- Two of these black studs decorate a toy dinosaur's tail, one on each side: 400,000 a year.
- The stud sits in a round recess of the white ABS body shell. Taking the recess's flat floor as datum, the floor is 5.55 mm across, and a surrounding rim of 6.8 mm diameter ends 0.6 mm above it.
- There is no hole through the floor, and no access from behind once the body is closed.
- It carries no load beyond handling and falls of 0.75 m, but must not be easy to pick off.
- It should read as a separate ringed part from arm's length.

With no hole to hold it, the stud is glued to the floor of its recess. Black ABS takes the same solvent cement as the shell, and a mould gives the ring for nothing at 400,000 a year.

The back is flat and 5.4 mm across, which leaves 0.15 mm in the recess: enough to drop in, and close enough to centre it. At 1.5 mm thick it stands 0.9 mm above the rim. More than a third of its height is thus sheltered, and the outer edge is rounded by 0.45 mm so that a nail slips off.

A groove 0.3 mm deep, about 3 mm in diameter, draws the ring. The middle rises by a mere 0.05 mm. The piece is thin and even enough to be left solid. Its gate goes on the back, where the glue hides it.

CAD program (build123d, mm):

```python
"""Middle stud."""

import math
from build123d import *

STUDS = {"large": ((23, 60.3), 6.4, 8.3, 7.2),
         "middle": ((34.8, 62.5), 5.4, 6.8, 4.9), "small": ((44.8, 63.7), 3.1, 4.6, 3.4)}  # centre, stud, rim, out


def outline(points, radius=0.0):
    """A closed wire in XY through the points; a third number rounds that corner, and radius all others."""
    ring, turns = [Vector(*p[:2]) for p in points], []
    for before, p, after, given in zip(ring[-1:] + ring, ring, ring[1:] + ring[:1], points):
        r, a, b = given[2] if len(given) > 2 else radius, (before - p).normalized(), (after - p).normalized()
        half = math.radians(a.get_angle(b) / 2)
        reach = r / math.tan(half)
        turns.append([p + a * reach, p + (a + b).normalized() * (r / math.sin(half) - r), p + b * reach] if r else [p])
    edges = []
    for turn, following in zip(turns, turns[1:] + turns[:1]):
        edges += [Edge.make_three_point_arc(*turn)] if len(turn) > 1 else []
        edges.append(Edge.make_line(turn[-1], following[0]))
    return Wire(edges)


def turned(profile, plane=Plane.XY):
    """The profile (radius, height, and a corner radius where it has one) revolved about the plane's normal."""
    return plane * Solid.revolve(Face(Plane.XZ * outline(profile)), 360, Axis.Z)


size = "middle"

r = STUDS[size][1] / 2
with BuildPart() as stud:
    add(turned([(0, 0), (r, 0), (r - 0.05, 1.5, 0.45), (0.62 * r, 1.5), (0.55 * r, 1.2), (0.46 * r, 1.5), (0, 1.55)] if size != "small" else
               [(0, 0), (r, 0), (r - 0.05, 1.3, 0.4), (0.55 * r, 1.3), (0.4 * r, 1.05), (0, 1.05)]))

result = stud.part
```
